The station's earthing conductors are bolted to the transformer tank at two opposite lower corners. Please design the terminal they bolt to. We build 40 tanks a year with two each, so 80 pieces.

It stands out from the painted steel end wall, 313 mm above the ground and about 45 mm in from the tank's corner. A conductor ends in a flat lug with two M12 bolts 30 mm apart, one behind the other as seen from the wall. Both bolts need room for a washer 24 mm across and a spanner, so keep the nearer one at least 30 mm from the wall.

The contact face has to stay bare and sound for the life of the unit, in rain and frost. Allow for a fault current of 9.5 × 110 A = 1.05 kA for 2 s from the 10.5 kV side. When a 110 kV bushing flashes over to the tank, the tab has to carry the earth-fault current of the 110 kV network for the same time. The transformer does not limit that current, and its size depends on the station.

A painted face would insulate the joint and a bare one of plain steel would rust, so the tab is 304 stainless. It can be welded straight to the tank wall and needs no coating.

It is a flat strip, 80 by 60 by 10 mm, standing on its short end. The 13 mm holes lie 35 and 65 mm from the wall. The nearer washer then clears the wall by 35 - 12 = 23 mm, and 15 mm remains from the outer hole's centre to the tip.

The current is tightest beside a hole, where (60 - 13) × 10 = 470 mm² is left. There 1,050 A makes 2.2 A/mm², which warms the steel by only some 2 K in 2 s.

The 110 kV side sets the size. From 40 to 300 °C the steel may warm by 260 K, so the tab stands about 1.05 × √(260 / 2) = 12 kA for 2 s. A 110 kV network commonly feeds 10 kA or more into a flashover to the tank. A strip 30 wide and 6 thick would do for the 10.5 kV side, but with (30 - 13) × 6 = 102 mm² beside a hole it would stand only 12 × 102 / 470 = 2.6 kA.

Some stations feed more than 12 kA. Before the tab is made, get the station's figure and allow 470 / 12 = 39 mm² beside a hole for each kA.

The outline and both holes are cut from plate in one go. Tumbling takes off the sharp edges, and the tab is passivated after welding so that the heated zone does not stain.

CAD program (CadQuery, mm):

```python
"""Earth tab. Its end at x = -40 is welded to the wall."""

import cadquery as cq

EARTH_TAB = (80, 60, 10)

length, width, thickness = EARTH_TAB

# A rectangular plate about its middle, from z = 0 up.
result = (
    cq.Workplane("XY")
    .rect(length, width)
    .extrude(thickness)
    .faces(">Z")
    .workplane(origin=(0, 0, thickness))
    .pushPoints([(-5, 0), (25, 0)])
    .hole(13)
)
```
